One small cover does three jobs under the tail of a toy drone: it keeps the power switch in its pocket, traps the battery door's hinge pins, and stops the door when it is open. We need 50,000 a year.

Datum: the seat face in the belly and the hinge line, y rearward, heights positive into the body, in mm. The recess is 37.2 wide, from y -3.1 to 10.1. The pins are 2.4 across and 31 over their ends, with their axis at height 1.0. Between them turns a knuckle of radius 1.5, 27.4 wide; the door swings to 100°. The switch sits at y 6. Its lever is 2 x 1.5, slides 2 sideways, and stands 3 out of the seat face. Pilots for 1.4 x 6 screws are at (±15.5, 4.5).

The open door's heels press at x ±13, y 8, with up to 34 N each, and its pins pull the other way.

The forces lie at the two ends, where the door's pins pull outward, so the plate is 2.6 mm thick there. Between the ends it is 1.2 mm thick, which leaves room for the heels and lets the lever stand out far enough for a fingertip.

It is moulded in PP as a flat piece, 37 x 13 mm, in a plain two-part mould. Two screws hold it, each through a thick end and close to a heel, so the push and the pull meet over a short distance.

The front is cut back over 28 mm, to 2.3 mm behind the hinge, which clears the knuckle and the door leaning 10° past upright. The pins reach 0.2 mm below the seat, so shallow beds, 0.3 mm deep, take them with 0.1 mm of play.

The lever's slot is 5 x 2.5 mm: its own size, its 2 mm of travel, and 0.5 mm at each side.

The full 34 N at each end is close to what PP stands, and must be tested.

CAD program (build123d, mm):

```python
"""Switch plate. Covers the switch and the door's pins; the door's heels stop against it.

Drawn with its seat face at z 0, and z positive into the body. Here y counts from the drone's middle, so the hinge line lies at y 35.
HINGE_Z and PLATE_SEAT are heights from the seam between the drone's two shells.
"""

import math
from build123d import *

PLAY = 0.1
SHELL_SCREW = (1.4, 6, 1.15, 1.6)
HINGE_Y, HINGE_Z, HINGE_PIN_D, HINGE_L, DOOR_OPEN = 35, -16.6, 2.4, 31, 100
DOOR_W = 27.4
KNUCKLE_R = 1.5
PLATE_SEAT, PLATE_T, PLATE_W, PLATE_FRONT, PLATE_REAR, PLATE_SCREW = -17.6, 1.2, 37, 32, 45, (15.5, 39.5)
PLATE_END_T = 2.6
SWITCH_Y = 41
LEVER_L = 2
LEVER_W = 1.5
SWITCH_TRAVEL = 2
UP = (Align.CENTER, Align.CENTER, Align.MIN)
DOWN = (Align.CENTER, Align.CENTER, Align.MAX)
PLATE_SCREWS = [Pos(side * PLATE_SCREW[0], PLATE_SCREW[1]) for side in (-1, 1)]

lean = math.radians(DOOR_OPEN - 90)
edge = HINGE_Y + KNUCKLE_R / math.cos(lean) + (HINGE_Z - PLATE_SEAT + PLATE_T) * math.tan(lean) + 4 * PLAY
with BuildPart() as plate:
    with BuildSketch():
        with Locations((0, (PLATE_FRONT + PLATE_REAR) / 2)):
            RectangleRounded(PLATE_W, PLATE_REAR - PLATE_FRONT, 2)
        with Locations((0, edge)):
            Rectangle(DOOR_W + 0.6, 10, align=(Align.CENTER, Align.MAX), mode=Mode.SUBTRACT)
        with Locations((0, SWITCH_Y)):
            Rectangle(LEVER_L + SWITCH_TRAVEL + 1, LEVER_W + 1, mode=Mode.SUBTRACT)
        with Locations(PLATE_SCREWS):
            Circle(SHELL_SCREW[3] / 2, mode=Mode.SUBTRACT)
    extrude(amount=-PLATE_END_T)
    with Locations((0, (PLATE_FRONT + PLATE_REAR) / 2, -PLATE_T)):  # thinner between its ends, where the heels and the lever lie
        Box(DOOR_W + 0.6, PLATE_REAR - PLATE_FRONT, PLATE_END_T, align=DOWN, mode=Mode.SUBTRACT)
    with Locations((0, HINGE_Y, HINGE_Z - PLATE_SEAT - HINGE_PIN_D / 2 - PLAY)):  # beds of the pins
        Box(HINGE_L + 4 * PLAY, HINGE_PIN_D + 2 * PLAY, 1, align=UP, mode=Mode.SUBTRACT)

result = plate.part
```
